Two of these join a truck's loose centre shaft to the gearboxes' input shafts. Datum is the input shaft's shoulder, z outward.

From the shoulder a 2.97 mm tail runs 5 mm. It has a flat 1.1 mm off its axis from z = 0.5, to be gripped by an M2.5 x 3 set screw. The centre shaft ends in a head 5 mm in diameter and 4.4 mm long, centred at z = 8.8, with a 1.5 mm cross pin 8 mm long through its middle. The head must float 0.7 mm endways and rock 2 degrees. A motor's can passes 5.1 mm from the axis.

Torque is up to 0.25 N m in both directions, at about 6,000 rpm, with dust and damp. 60,000 a year.

The pin bears on the cup's walls about 3.3 mm from the axis, so 0.25 N m puts 38 N on each side. That wants steel. The piece is drilled and parted from 8 mm free-cutting bar, then slotted, tapped and blackened; 8 mm needs no turning outside and clears the motor by 1.1 mm.

The 3 mm bore takes the tail. The wall around it is 2.5 mm thick, enough thread for the set screw at z = 2.6, in the middle of the tail.

From z = 5.5 the bore is 5.2 mm. The head has 0.2 mm of play there, so over its 4.4 mm it can rock 2.6 degrees. A 1.7 mm slot, open at the end, takes the pin. Its floor at z = 7.3 leaves the pin 0.75 mm of end float, and the cup runs 12 mm long, more than 2 mm past the pin.

CAD program (FreeCAD, mm):

```python
"""Drive cup."""

import FreeCAD as App
import Part
from FreeCAD import Vector

TAIL = (3, 5)
CUP_D, CUP_L, CUP_BORE, SET_SCREW_AT, BONE_AT = 8, 12, 5.2, 2.6, 8.8

cup = Part.makeCylinder(CUP_D / 2, CUP_L)
tail_bore = Part.makeCylinder(TAIL[0] / 2, CUP_L)
cup_bore = Part.makeCylinder(CUP_BORE / 2, CUP_L - (TAIL[1] + 0.5), Vector(0, 0, TAIL[1] + 0.5))
cup = cup.cut(tail_bore.fuse(cup_bore))

slot = Part.makeBox(1.7, 10, 6, Vector(-1.7 / 2, -10 / 2, BONE_AT - 1.5))
set_screw = Part.makeCylinder(2.5 / 2, CUP_D, Vector(0, 0, SET_SCREW_AT), Vector(1, 0, 0))  # M2.5

result = cup.cut(slot).cut(set_screw).removeSplitter()
Part.show(result)
```
